Design the front cover of a 370 mm wide benchtop centrifuge, which carries its controls; 3,000 a year, wiped with 70% ethanol. Datum: bench under the spindle, x rearward, z up, in mm.

The housing's front is at x −230, y ±180. Keyholes there (6 mm slots) take headed screws, pushed up 10 to y ±160, z 45/125/228. M3 screws enter the base's underside, z 17, at (−192, ±25). The lid's edge runs from x/z −201/243 to −216/289. Between y ±147.5 the lid juts forward to x −236, above z 281.

Panel centre: −254/243, leaning back 27°; u right, v up. Overlay 297 x 76.5 at v −1. Window 155 x 27 at (−11.5, 3). Keys: 9 round, u −136/−101, v 4.5/−11; 14 x 13 at u 112.5/132, v −27.5/−8, and (80, −10), (−69, −27.5); 8 x 13 at v −27.5, u −52.5/−40.5/1.5/13.5. Board 9.2 behind, screws: (−118.5, −3), (−85, −28), (−28, −28), (26, −28), (96, −18), (146, −18), (−102, 18), (82, 17).

A curved cover with fourteen bosses behind it is a job for one moulding. I use flame-retardant PC-ABS, since electronics sit behind it, with 3 mm walls.

The mould opens along x, and that decides most details. The sides have 1° of draft. The six bosses for the housing's screws lie along x, so their holes are moulded in. The control panel leans 27°, so its eight board bosses don't point along x: their undersides slope to leave the mould, and their 2.3 mm holes are drilled afterwards. A lug 100 mm wide reaches under the base, and the two screws through it stop the cover sliding down off its keyholes. The lug's screw slots are open to the rear, so they need no slide.

The panel is recessed for the overlay, and its openings are 0.4 mm larger than the keys all round. The sides lap 28 mm over the housing with 1.5 to 2 mm of air, and beside the panel the top edge stays 1 mm ahead of the lid. Above the panel the cover is cut down to z 277, which leaves 3.7 mm under the part of the lid that juts forward. A groove 1 mm deep crosses the front.

CAD program (CadQuery, mm):

```python
"""Fascia."""

from math import cos, radians, sin, tan
import cadquery as cq

WALL, DRAFT = 3, 1
BASE_Z = 17
FRONT = -230
FASCIA_SCREWS = [(y, z) for y in (-160, 160) for z in (45, 125, 228)]
FRONT_SCREWS, FRONT_LUG, LUG_DRAFT = [(-192, -25), (-192, 25)], (-186, 50), 0.5
LID_HALF = 185
LID_EDGE = [(-216, 289), (-201, 243)]
FASCIA_REAR, FASCIA_TOP, FASCIA_BOTTOM, NOSE = -202, (-238, 287), (-251, 16), (-284, 194)
SEAM = [(190, 170), (141, 149)]
CONSOLE_TILT = 27
CONSOLE_HALF = 149
CONSOLE_V = (-40, 38)
CONSOLE = cq.Plane((-254, 0, 243), (0, -1, 0), (-cos(radians(CONSOLE_TILT)), 0, sin(radians(CONSOLE_TILT))))
WINDOW_AT, WINDOW = (-11.5, 3), (155, 27)
ROUND_KEYS = [(u, v) for u in (-136, -101) for v in (4.5, -11)]
SQUARE_KEYS = [(112.5, -27.5), (132, -27.5), (112.5, -8), (132, -8), (80, -10), (-69, -27.5)]
ARROW_KEYS = [(u, -27.5) for u in (-52.5, -40.5, 1.5, 13.5)]
CONTROL_DEPTH = 9.2
BOSS_ROOT, BOSS_LEAN, CONTROL_PILOT = (3.1, 4.8), 1.75, (2.3, 7)
CONTROL_SCREWS = [(-118.5, -3), (-85, -28), (-28, -28), (26, -28), (96, -18), (146, -18), (-102, 18), (82, 17)]
FORE = (-1, 0, 0)


def rounded(corners, growth=0):
    """A polygon; a third number rounds that corner. The whole outline may then grow or shrink."""
    outline = cq.Sketch().polygon([c[:2] for c in [*corners, corners[0]]])
    for x, y, r in (c for c in corners if len(c) > 2):
        outline = outline.reset().vertices(cq.selectors.NearestToPointSelector((x, y, 0))).fillet(r)
    outline = outline.reset()
    if growth:
        outline = cq.Sketch().face(outline.wires().val().offset2D(growth)[0])
    return outline


def tapered(x0, half, x1):
    """A tall block of that half width at x0, narrowing by the draft towards x1."""
    end = half - abs(x1 - x0) * tan(radians(DRAFT))
    return (
        cq.Workplane("XY", origin=(0, 0, -400))
        .polyline([(x0, -half), (x0, half), (x1, end), (x1, -end)])
        .close()
        .extrude(800)
    )


def on_console(u, v, w=0):
    return CONSOLE.toWorldCoords((u, v, w))


def fascia_body(inset, recessed=True):
    """The fascia as a solid, that far inside its skin, running on behind its rear edge."""
    rear, slant = -170, tan(radians(DRAFT))
    side = rounded(
        [(rear + 10, FASCIA_BOTTOM[1] - 1.6), (rear + 10, 312), (*FASCIA_TOP, 32), (*NOSE, 60), (*FASCIA_BOTTOM, 7)],
        -inset,
    )
    body = (
        cq.Workplane("XZ", origin=(0, 200, 0))
        .placeSketch(side)
        .extrude(400)
        .intersect(tapered(rear, LID_HALF - inset + (rear - FASCIA_REAR) * slant, -300))
        .edges()
        .filter(lambda e: abs(e.Center().y) > 150 and e.Center().x < rear - 1)
        .fillet(5 - inset)
    )
    if recessed:
        low, high = (on_console(0, v, -inset) for v in (CONSOLE_V[0] - inset, CONSOLE_V[1] - inset * 0.6))
        recess = (
            cq.Workplane("XZ", origin=(0, 200, 0))
            .polyline([(rear, high.z + 1.2), (high.x, high.z), (low.x, low.z), (-300, low.z - 3), (-300, 330), (rear, 330)])
            .close()
            .extrude(400)
            .intersect(tapered(-300, CONSOLE_HALF + inset + 1.2, rear))
        )
        body = body.cut(recess)
    return body


def fascia_trim():
    """What lies behind the fascia's rear edge."""
    return (
        cq.Workplane("XZ", origin=(0, 230, 0))
        .polyline([(FASCIA_REAR, -20), *[(x - 1, z) for x, z in LID_EDGE[::-1]], (LID_EDGE[0][0] - 1, 340), (-140, 340), (-140, -20)])
        .close()
        .extrude(460)
    )


def console_openings(places, width, height, r):
    """Rounded rectangles through the console."""
    outline = cq.Sketch().rect(width, height).vertices().fillet(r).reset()
    return cq.Workplane(CONSOLE).pushPoints(places).placeSketch(outline).extrude(-WALL)


def keys(gap=0):
    """Four program keys; start, stop, pulse, open, ramp and units; speed and time up and down."""
    return (
        cq.Workplane(CONSOLE)
        .pushPoints(ROUND_KEYS)
        .circle(4.5 + gap)
        .extrude(-WALL)
        .union(console_openings(SQUARE_KEYS, 14 + 2 * gap, 13 + 2 * gap, 1.5 + gap))
        .union(console_openings(ARROW_KEYS, 8 + 2 * gap, 13 + 2 * gap, 1.5 + gap))
    )


def board_boss():
    """Its underside leans, so that it leaves the mould."""
    return (
        cq.Workplane("XY", origin=(0, 0, -CONTROL_DEPTH))
        .circle(2.9)
        .workplane(offset=CONTROL_DEPTH + 0.5 - WALL)
        .center(0, -BOSS_LEAN)
        .ellipse(*BOSS_ROOT)
        .loft()
    )


def screw_cones(r1, r2, height):
    """A cone at each of the housing's screws, pointing forward."""
    return cq.Compound.makeCompound(
        [cq.Solid.makeCone(r1, r2, height, cq.Vector(FRONT, y, z), cq.Vector(*FORE)) for y, z in FASCIA_SCREWS]
    )


def below_seam(growth):
    """All that lies below the seam line, with the line moved up by growth."""
    (edge, high), (middle, low) = SEAM
    outline = rounded(
        [
            (-edge, 0),
            (edge, 0),
            (edge, high),
            (LID_HALF - 4, high - 2, 13),
            (middle, low, 13),
            (-middle, low, 13),
            (-LID_HALF + 4, high - 2, 13),
            (-edge, high),
        ],
        growth,
    )
    return cq.Workplane("YZ", origin=(-180, 0, 0)).placeSketch(outline).extrude(-110)


def front_lug():
    """The lug that is screwed under the base"""
    lug = (
        cq.Workplane("YZ", origin=(FASCIA_REAR, 0, BASE_Z - WALL / 2))
        .rect(2 * FRONT_LUG[1], WALL)
        .extrude(FRONT_LUG[0] - FASCIA_REAR, taper=LUG_DRAFT)
    )
    for x, y in FRONT_SCREWS:
        slot = rounded([(x - 2, y - 1.7, 1), (x - 2, y + 1.7, 1), (x + 8, y + 1.9), (x + 8, y - 1.9)])
        lug = lug.cut(cq.Workplane("XY", origin=(0, 0, BASE_Z)).placeSketch(slot).extrude(-WALL))
    return lug


def fascia_moulding():
    # The seam line: a groove in one moulding
    groove = below_seam(1).cut(below_seam(-1)).cut(fascia_body(1, False))
    # The hollow, less the bosses for the housing and for the control board
    boss = board_boss().val()
    bosses = cq.Workplane(CONSOLE).pushPoints(CONTROL_SCREWS).eachpoint(lambda loc: boss.moved(loc), True)
    hollow = fascia_body(WALL).cut(screw_cones(4.2, 4.8, 55)).cut(bosses)
    pilots = fascia_body(WALL - 0.5, False).intersect(screw_cones(1.7, 1.25, 50))
    return (
        fascia_body(0)
        .cut(groove)
        .cut(hollow)
        .cut(pilots)
        .cut(keys(0.4))
        .cut(console_openings([WINDOW_AT], *WINDOW, 1))
        .cut(fascia_trim())
        .union(front_lug())
    )


def control_pilots():
    """Blind holes for the control board's screws, ending in the drill's point."""
    d, depth = CONTROL_PILOT
    tip = depth + 0.3 * d
    hole = (
        cq.Workplane("XZ")
        .polyline([(0, -tip), (d / 2, -depth), (d / 2, depth), (0, tip)])
        .close()
        .revolve(360, (0, 0, 0), (0, 1, 0))
        .val()
    )
    return (
        cq.Workplane(CONSOLE)
        .workplane(offset=-CONTROL_DEPTH)
        .pushPoints(CONTROL_SCREWS)
        .eachpoint(lambda loc: hole.moved(loc), True)
    )


result = fascia_moulding().cut(control_pilots())
```
